- Joins the shoulder gear of a welding robot to its elbow gear, 810 mm away, and swings through 250°.
- Datum: shoulder axis; x runs to the elbow axis, y along both axes, with y = 0 the robot's centre plane. The arm lies on the −y side.
- Shoulder gear: output disc Ø156, face at y = −105, 18 M8 threads on a 128 mm circle, one 6 mm pin.
- Elbow gear: output disc Ø124, face at y = −100, 16 M6 threads on a 102 mm circle, one 4 mm pin.
- Cables must travel along the arm, protected. A 36 mm conduit brings them near the shoulder gear; another takes them on near the elbow gear.
- End stops: blocks on both neighbours reach to y = −91 (shoulder) and −88 (elbow), about 100 to 125 mm and 88 to 118 mm from their axes. Contact is through 20 mm buffers with M6 studs.
- Zeroing: 4 mm pins lock the arm to the lower shoulder stop, 108 mm from the shoulder axis (A2), and to a gauge on the elbow housing, 104 mm from the elbow axis (A3).
- Earth: one wire comes in with the cables to an M5 screw at the shoulder end, and another goes on from it to the elbow.
- Peak torque 1,800 N m at the shoulder, 750 N m at the elbow. The 34 kg beyond the elbow is centred on y = 0.
- Stiffness matters more than weight. 800 a year.

The load hangs about 165 mm beside the beam's middle, so it twists the arm by 34 × 9.81 × 0.165 = 55 N m as well as bending it. A closed box resists both, and its hollow carries the cables. Ductile iron is more than twice as stiff as aluminium in the same section.

A sand casting round one long core gives box, recesses and stop lugs together. The beam is 108 mm high at the waist and about 100 mm deep, with an 8 mm inner wall and about 15 mm at the outer ridge.

Both gear seats face the same way, so they are milled in one set-up and stay parallel. The ends are open recesses, and the screws go in from outside through floors 17 and 14 mm thick. At 25 kN each, the 18 M8 screws hold 18 × 25 × 0.12 × 64 mm = 3,460 N m by friction, against 1,800. Two 46 mm mouths take the conduits' bushes.

The model, in FreeCAD:

```python
"""Link arm."""

import math
import FreeCAD as App
import Part
from FreeCAD import Vector

LINK = 810  # A2 to A3
LEAD = 0.5  # lead-in chamfer of seats and spigots
COARSE = {2.5: 0.45, 3: 0.5, 4: 0.7, 5: 0.8, 6: 1, 8: 1.25, 10: 1.5, 12: 1.75, 16: 2}  # ISO 261 pitches
CLEAR = {3: 3.4, 4: 4.5, 5: 5.5, 6: 6.6, 8: 9, 10: 11, 16: 18}  # ISO 273 medium holes, but M16's is 0.5 wider
ZERO_PIN = 4


def facing(way, x=0, y=0, z=0):
    """A placement at the point whose z axis is the named axis."""
    normal = {"+X": Vector(1, 0, 0), "+Y": Vector(0, 1, 0), "-Y": Vector(0, -1, 0), "+Z": Vector(0, 0, 1)}[way]
    across = Vector(0, 1, 0) if "X" in way else Vector(1, 0, 0)
    return App.Placement(Vector(x, y, z), App.Rotation(across, normal.cross(across), normal, "ZXY"))


def shifted(plane, x, y, z):
    """The placement moved along its own axes."""
    return plane * App.Placement(Vector(x, y, z), App.Rotation())


def polar(r, angle):
    return r * math.cos(math.radians(angle)), r * math.sin(math.radians(angle))


def circle_of(diameter, count, start=0):
    return [polar(diameter / 2, start + 360 * k / count) for k in range(count)]


def normals(wheels):
    """The outward normal's angle on each straight run of a line drawn taut, anticlockwise, round circles (x, y, r); r < 0 is a hollow."""
    return [math.atan2(b[1] - a[1], b[0] - a[0]) - math.acos((a[2] - b[2]) / math.dist(a[:2], b[:2])) for a, b in zip(wheels, [*wheels[1:], wheels[0]])]


def outline(wheels):
    """That line, as arcs and their tangents."""
    def on(wheel, angle):
        return Vector(wheel[0] + wheel[2] * math.cos(angle), wheel[1] + wheel[2] * math.sin(angle), 0)

    runs, edges = normals(wheels), []
    for k, wheel in enumerate(wheels):
        enter, leave = runs[k - 1], runs[k]
        sweep = (leave - enter) % math.tau if wheel[2] > 0 else -((enter - leave) % math.tau)
        edges.append(Part.Arc(on(wheel, enter), on(wheel, enter + sweep / 2), on(wheel, leave)).toShape())
        edges.append(Part.makeLine(on(wheel, leave), on(wheels[(k + 1) % len(wheels)], leave)))
    return Part.Wire(edges)


def inset(wheels, by):
    return [(x, y, r - by) for x, y, r in wheels]


def rounded_box(x0, x1, y0, y1, r):
    return [(x1 - r, y1 - r, r), (x0 + r, y1 - r, r), (x0 + r, y0 + r, r), (x1 - r, y0 + r, r)]


def station(axis, at):
    """The placement of a section across that axis; its coordinates are (y, z) or (x, z)."""
    return facing("+X", at) if axis == "X" else facing("-Y", 0, at)


def loft(axis, sections, ruled=False):
    """A solid through sections (place, wire)."""
    wires = [wire.transformed(station(axis, at).toMatrix()) for at, wire in sections]
    return Part.makeLoft(wires, True, ruled, False, 8)


def tapered(axis, rows):
    """A solid that runs straight from section to section; rows are (place, circles)."""
    return loft(axis, [(at, outline(wheels)) for at, wheels in rows], True)


def drafted(wheels, y0, y1, draft=1.5):
    """A boss along y that narrows from y0 to y1."""
    return tapered("Y", [(y0, wheels), (y1, inset(wheels, abs(y1 - y0) * math.tan(math.radians(draft))))])


def evenly(rows, count):
    """Rows of numbers at even steps, on curves that pass through the given rows and never overshoot them."""
    steps = [math.hypot(b[0] - a[0], max(abs(v - u) for u, v in zip(a[1:], b[1:]))) for a, b in zip(rows, rows[1:])]
    rates = [[(v - u) / h for u, v in zip(a, b)] for a, b, h in zip(rows, rows[1:], steps)]
    slopes = [rates[0], *([2 * p * q / (p + q) if p * q > 0 else 0 for p, q in zip(a, b)] for a, b in zip(rates, rates[1:])), rates[-1]]
    out = []
    for i in range(count):
        s, k = i * sum(steps) / (count - 1), 0
        while k < len(steps) - 1 and s > steps[k]:
            s, k = s - steps[k], k + 1
        t, h = s / steps[k], steps[k]
        out.append([(1 + 2 * t) * (1 - t) ** 2 * a + t * (1 - t) ** 2 * h * p + t * t * (3 - 2 * t) * b + t * t * (t - 1) * h * q
                    for a, b, p, q in zip(rows[k], rows[k + 1], slopes[k], slopes[k + 1])])
    return out


def flowing(axis, rows, section, count=12):
    """A smooth solid through rows (place, sizes...); section turns a row's sizes into circles."""
    return loft(axis, [(at, outline(section(*sizes))) for at, *sizes in evenly(rows, count)])


def rounded_polygon(points):
    """A face in the XZ plane from corners (x, z) or (x, z, radius)."""
    edges, ends = [], []
    for k, (x, z, *radius) in enumerate(points):
        here = Vector(x, 0, z)
        if not radius:
            ends.append((here, None, here))
            continue
        r = radius[0]
        neighbours = [points[i % len(points)] for i in (k - 1, k + 1)]
        back, ahead = [(Vector(p[0], 0, p[1]) - here).normalize() for p in neighbours]
        half = back.getAngle(ahead) / 2
        cut = r / math.tan(half)
        middle = here + (back + ahead).normalize() * (r * (1 / math.sin(half) - 1))
        ends.append((here + back * cut, middle, here + ahead * cut))
    for (enter, middle, leave), following in zip(ends, [*ends[1:], ends[0]]):
        if middle is not None:
            edges.append(Part.Arc(enter, middle, leave).toShape())
        edges.append(Part.makeLine(leave, following[0]))
    return Part.Face(Part.Wire(edges))


def turned(profile, plane):
    """A solid of revolution about the plane's normal, from corners (radius, height[, corner radius])."""
    solid = rounded_polygon(profile).revolve(Vector(0, 0, 0), Vector(0, 0, 1), 360)
    return solid.transformed(plane.toMatrix())


def seat(steps, plane, above=6):
    """What a cutter takes out below a plane: steps of (diameter, depth[, lead-in]), each narrower than the last."""
    profile, top = [(0, above)], above
    for d, depth, *lead in steps:
        c = lead[0] if lead else 0
        profile += [(d / 2 + c, top), (d / 2, top - c)] if c else [(d / 2, top)]
        top = -depth
        profile.append((d / 2, top))
    return turned([*profile, (0, top)], plane)


# Tables of holes are (plane, points, steps), drilled down from the plane


def tapped(plane, points, size, depth, through=False):
    pitch = COARSE[size]
    core = round(round((size - pitch) * 20 + 0.01) / 20, 2)
    steps = [(size, depth)]
    if not through:
        steps.append((core, depth + 3 * pitch))
    return plane, points, steps


DOWEL_LENGTH = {4: 10, 6: 16}


def dowel_hole(plane, circle, angle, d):
    """Half the pin stands in it."""
    return plane, [polar(circle / 2, angle)], [(d, DOWEL_LENGTH[d] / 2 + 1)]


def places(holes):
    plane, points, _ = holes
    return [shifted(plane, x, y, 0) for x, y in points]


def drill(part, *tables):
    """Cuts tables of holes from the part."""
    return part.cut([seat(holes[2], place, above=2) for holes in tables for place in places(holes)])


# cycloidal reducer 121 to 1, 1000 N m, with main bearings (RV-100N class)
A2_OUTPUT, A2_FACE, A2_OUT_CIRCLE, A2_OUT_COUNT = 156, 70, 128, 18
# cycloidal reducer 105 to 1, 412 N m, with main bearings (RV-42N class)
A3_OUTPUT, A3_FACE, A3_OUT_CIRCLE, A3_OUT_COUNT = 124, 64, 102, 16
A2_SEAT_Y = -35
A2_ZERO_R = 108  # the link's tab is pinned to the lower stop at A2 = -90
FOOT_R, WAIST, WAIST_X, WAIST_R, HEAD_R, LINK_PARTING = 88, 54, 470, 2600, 72, -118
LINK_SIDE = [(0, 0, FOOT_R), (WAIST_X, -WAIST - WAIST_R, -WAIST_R), (LINK, 0, HEAD_R), (WAIST_X, WAIST + WAIST_R, -WAIST_R)]
LINK_BOW = [(-100, -106, -125, 6), (-58, -106, -142, 9), (12, -106, -169, 13), (111, -107, -196, 18), (234, -110, -212, 21), (357, -113, -216, 21),
            (482, -114, -214, 21), (607, -112, -207, 20), (716, -106, -194, 17), (795, -102, -176, 14), (850, -101, -155, 10), (895, -101, -129, 8)]
RIDGE = 6  # weight of the conic across the outer face: two flat flanks and a rounded ridge
LINK_ROOM = [(104, -116, -179, 64), (234, -119, -197, 53), (357, -121, -202, 45), (482, -122, -200, 42), (607, -120, -193, 45), (686, -117, -184, 50)]
A2_OUT_Y = A2_SEAT_Y - A2_FACE
A3_SEAT_Y = -36
A3_OUT_Y = A3_SEAT_Y - A3_FACE
A2_FLOOR, A3_FLOOR, LINK_PILOT = 17, 14, 3  # metal under the screw heads; depth of the pilots
FOOT_MOUTH, HEAD_MOUTH, MOUTH_Y, MOUTH_D = 92, LINK - 112, -154, 46
FOOT_RECESS = [(0, 0, 78), (FOOT_MOUTH - 20, -26, 20), (FOOT_MOUTH - 20, 26, 20)]
HEAD_RECESS = [(LINK, 0, 63), (HEAD_MOUTH + 16, 24, 16), (HEAD_MOUTH + 16, -24, 16)]
LINK_LUGS, LUG_HALF = [(124, -72), (LINK - 102, -67)], 10  # stop lugs: x, tip
LINK_BOSSES = [(108, -193.5), (LINK - 170, -202)]  # pairs of threads for a dress pack: x, skin
A2_OUT_FACE, A3_OUT_FACE = facing("+Y", 0, A2_OUT_Y, 0), facing("+Y", LINK, A3_OUT_Y, 0)
A2_OUT_HOLES = (A2_OUT_FACE, circle_of(A2_OUT_CIRCLE, A2_OUT_COUNT), [(CLEAR[8], A2_FLOOR + 3)])
A3_OUT_HOLES = (A3_OUT_FACE, circle_of(A3_OUT_CIRCLE, A3_OUT_COUNT), [(CLEAR[6], A3_FLOOR + 3)])
A2_OUT_SPOTS = (facing("-Y", 0, A2_OUT_Y - A2_FLOOR - 3, 0), A2_OUT_HOLES[1], [(15, 3)])
A3_OUT_SPOTS = (facing("-Y", LINK, A3_OUT_Y - A3_FLOOR - 3, 0), A3_OUT_HOLES[1], [(12, 3)])
LINK_SEATS = [(shifted(A2_OUT_FACE, 0, 0, LINK_PILOT), [(176, 0), (A2_OUTPUT, LINK_PILOT, LEAD)]),
              (shifted(A3_OUT_FACE, 0, 0, LINK_PILOT), [(144, 0), (A3_OUTPUT, LINK_PILOT, LEAD)])]
GATE_FLAT = LINK + HEAD_R - 1.5  # where the gate is milled off
LINK_RELIEFS = (104, 82)  # cast hollows inside the bolt circles
FOOT_DISH, HEAD_DISH, HEAD_BUTTON = (96, 4), (76, 3), 24  # the recesses' floors are dished inside the bolt circles: diameter, depth
DRESS_TAPS = [tapped(facing("-Y", x, skin - 3, 0), [(0, -14), (0, 14)], 6, 6) for x, skin in LINK_BOSSES]
BUFFER_TAPS = [tapped(facing("+Z", x, tip - 11, LUG_HALF), [(0, 0)], 6, 2 * LUG_HALF + 1, through=True) for x, tip in LINK_LUGS]
MOUTH_TAPS = tapped(facing("-Y", HEAD_MOUTH - 6, -191, 0), [(0, -44), (0, 44)], 4, 8)  # for a cable guard
LINK_DOWELS = [dowel_hole(A2_OUT_FACE, A2_OUT_CIRCLE, -180 / A2_OUT_COUNT, 6), dowel_hole(A3_OUT_FACE, A3_OUT_CIRCLE, -180 / A3_OUT_COUNT, 4)]
LINK_EARTH, EARTH_WAY = (8, -30), (-146, -35, 12)  # the earth screw in the foot: x, z; the wires' hole: y, z, diameter
LINK_EARTH_TAP = tapped(facing("-Y", LINK_EARTH[0], A2_OUT_Y - A2_FLOOR - 2 + FOOT_DISH[1], LINK_EARTH[1]), [(0, 0)], 5, A2_FLOOR - FOOT_DISH[1], through=True)
A3_ZERO_R = 104  # the gauge holder on the elbow is pinned to the lug at A3 = 112.5
LINK_ZEROS = [(facing("-Y", -A2_ZERO_R, LINK_PARTING - 2, 0), [(0, 0)], [(ZERO_PIN, 15)]),
              (facing("+Y", LINK - A3_ZERO_R, LINK_LUGS[1][1], 0), [(0, 0)], [(ZERO_PIN, 5)])]


def bow_section(inner, crest, fall):
    a, b, c, d = Vector(crest + fall, 100, 0), Vector(crest + fall, -100, 0), Vector(inner, -100, 0), Vector(inner, 100, 0)
    ridge = Part.BezierCurve()
    ridge.setPoles([a, Vector(crest - fall / RIDGE, 0, 0), b])
    ridge.setWeight(2, RIDGE)
    return Part.Wire([ridge.toShape(), Part.makeLine(b, c), Part.makeLine(c, d), Part.makeLine(d, a)])


def link_outside():
    body = tapered("Y", [(-98, inset(LINK_SIDE, 1)), (LINK_PARTING, LINK_SIDE), (-220, inset(LINK_SIDE, 9))])
    body = body.common(loft("X", [(x, bow_section(*sizes)) for x, *sizes in evenly(LINK_BOW, 24)]))
    body = body.makeFillet(5, [e for e in body.Edges if all(v.Y < LINK_PARTING - 1 for v in e.Vertexes)])
    body = body.makeFillet(3, [e for e in body.Edges if all(v.Y > LINK_PARTING + 1 for v in e.Vertexes)])
    for (face, steps), relief in zip(LINK_SEATS, LINK_RELIEFS):
        body = body.fuse(turned([(0, -17), (steps[0][0] / 2 - 3, -17), (steps[0][0] / 2 - 4, 2), (0, 2)], face))
        body = body.cut(turned([(0, -9), (relief / 2 - 2, -9, 4), (relief / 2, 3), (0, 3)], face))
    for x, tip in LINK_LUGS:
        body = body.fuse(drafted(rounded_box(x - 13, x + 13, -LUG_HALF - 0.9, LUG_HALF + 0.9, 4), -112, tip))
        # a fillet round the lug's root
        root = [e for e in body.Edges if all(abs(v.X - x) < 14 and abs(v.Z) < LUG_HALF + 2 and v.Y < -100 for v in e.Vertexes)]
        body = body.makeFillet(4, root)
    tab = [(-A2_ZERO_R, 0, 9), (-62, -24, 10), (-62, 38, 10)]
    body = body.fuse(tapered("Y", [(-107, inset(tab, 0.4)), (LINK_PARTING, tab), (LINK_PARTING - 2, inset(tab, 0.4))]))
    for taps in DRESS_TAPS:
        body = body.fuse([turned([(0, -9), (11, -9), (7.5, 0), (0, 0)], place) for place in places(taps)])
    return body


def link_room():
    room = flowing("X", LINK_ROOM, lambda inner, outer, half: rounded_box(outer, inner, -half, half, 14))
    room = room.fuse(drafted(FOOT_RECESS, A2_OUT_Y - A2_FLOOR - 2, -235, 1.2))
    room = room.fuse(drafted(HEAD_RECESS, A3_OUT_Y - A3_FLOOR - 2, -235, 1.2))
    (foot, deep), (head, shallow) = FOOT_DISH, HEAD_DISH
    room = room.fuse(turned([(0, -1), (foot / 2 + 1, -1), (foot / 2 - deep, deep, 3), (0, deep)], shifted(A2_OUT_FACE, 0, 0, -A2_FLOOR - 2)))
    room = room.fuse(turned([(HEAD_BUTTON / 2 - 1, -1), (head / 2 + 1, -1), (head / 2 - shallow, shallow, 3), (HEAD_BUTTON / 2 + shallow, shallow, 3)],
                            shifted(A3_OUT_FACE, 0, 0, -A3_FLOOR - 2)))
    for x in (FOOT_MOUTH, HEAD_MOUTH):
        room = room.fuse(Part.makeCylinder(MOUTH_D / 2, 40, Vector(x - 20, MOUTH_Y, 0), Vector(1, 0, 0)))
    y, z, d = EARTH_WAY
    return room.fuse(Part.makeCylinder(d / 2, 32, Vector(FOOT_MOUTH - 12, y, z), Vector(1, 0, 0)))


link = link_outside().cut(link_room())
link = link.cut(Part.makeBox(50, 300, 300, Vector(GATE_FLAT, -250, -150)))
link = link.cut([seat(steps, face) for face, steps in LINK_SEATS])
link = drill(link, A2_OUT_HOLES, A3_OUT_HOLES, *DRESS_TAPS, MOUTH_TAPS, *BUFFER_TAPS, *LINK_ZEROS, *LINK_DOWELS, LINK_EARTH_TAP)
link = drill(link, A2_OUT_SPOTS, A3_OUT_SPOTS)

result = link.removeSplitter()
Part.show(result)
```
